Splashes and dust must be kept off the bearing at either end of a conveyor roller by a cap that turns with the roller at 250 rpm and touches nothing that stands still. Taking the roller end's outer face as datum, the cap sits in a recess 32.6 mm across and at least 5 mm deep, which has a groove 33.3 mm across from 2.85 to 4.45 mm down; through its middle passes a standing sleeve 19 mm across, which carries a disc 27.2 mm across that never comes nearer to the datum than 2.3 mm. Fitting is by hand push, and 100,000 are used a year.

The cap has to snap in and keep its distance from the standing disc, so that the two form a labyrinth. Polypropylene is cheap, shrugs off water and stands the strain of the snap, but in this shape it is too stiff to go in by hand. The cap is therefore moulded in an olefin-based thermoplastic elastomer of about 50 MPa, near 90 Shore A, which shrugs off water too.

The skirt is 32.6 mm across and about 2.2 mm thick. Its barb stands out by 0.3 mm, ramped on the way in and square behind, with the ledge 3 mm below the outer face, so it catches the groove's edge with 0.15 mm to spare.

The barb runs all round and must shrink by 0.6 mm in 32.6 mm, or 1.8%. In polypropylene, at 1,200 MPa, the 3.2 x 2.2 mm of skirt below the web alone would carry 155 N round the hoop, and press on the recess with 2 x pi x 155 = 970 N in all. Up the barb's 21 degree ramp, with friction of 0.25, that would take about 670 N, where a hand gives some 100 N. At the elastomer's 50 MPa the same sum, with friction of 0.5, gives about 45 N. The web stiffens the skirt by only about half, since the barb can tilt inward beneath it, so the push stays under 70 N. The cap is pushed home with a flat block, wider than the recess and with a 20 mm hole right through for the sleeve and the shaft inside it; the block stops the cap flush where the recess is deeper than the cap. There a thumb could later press the soft cap on to the disc, so once flush it is to be left alone.

The web is 1.8 mm thick, which leaves 0.5 mm to the disc at its nearest. The hole is 19.6 mm, 0.3 mm clear of the sleeve all round. Inside, the skirt is 28 mm across at its narrowest and clears the disc's rim by at least 0.4 mm. Water has to turn twice through these gaps. The mould parts at the barb's crest, so it needs no slide.

CAD program (FreeCAD, mm):

```python
"""End seal."""

import FreeCAD as App
import Part
from FreeCAD import Vector

SEAL_D = 32.6
SEAL_L = 5
BARB = 0.3  # all round, so it goes in by hand only in a soft elastomer, of about 50 MPa
BARB_Z = 2
SPACER_D = 19


def section(*points):
    """Half section of a round piece, from (radius, z) corners."""
    corners = [Vector(x, 0, z) for x, z in points]
    return Part.Face(Part.makePolygon(corners + corners[:1]))


r, hole, web = SEAL_D / 2, SPACER_D / 2 + 0.3, SEAL_L - 1.8
half = section((r - 2.2, 0), (r - 0.3, 0), (r + BARB, BARB_Z - 0.4), (r + BARB, BARB_Z), (r, BARB_Z), (r - 0.05, SEAL_L),
               (hole, SEAL_L), (hole + 0.05, web), (r - 2.3, web))
seal = half.revolve(Vector(0, 0, 0), Vector(0, 0, 1), 360)

result = seal
Part.show(result)
```
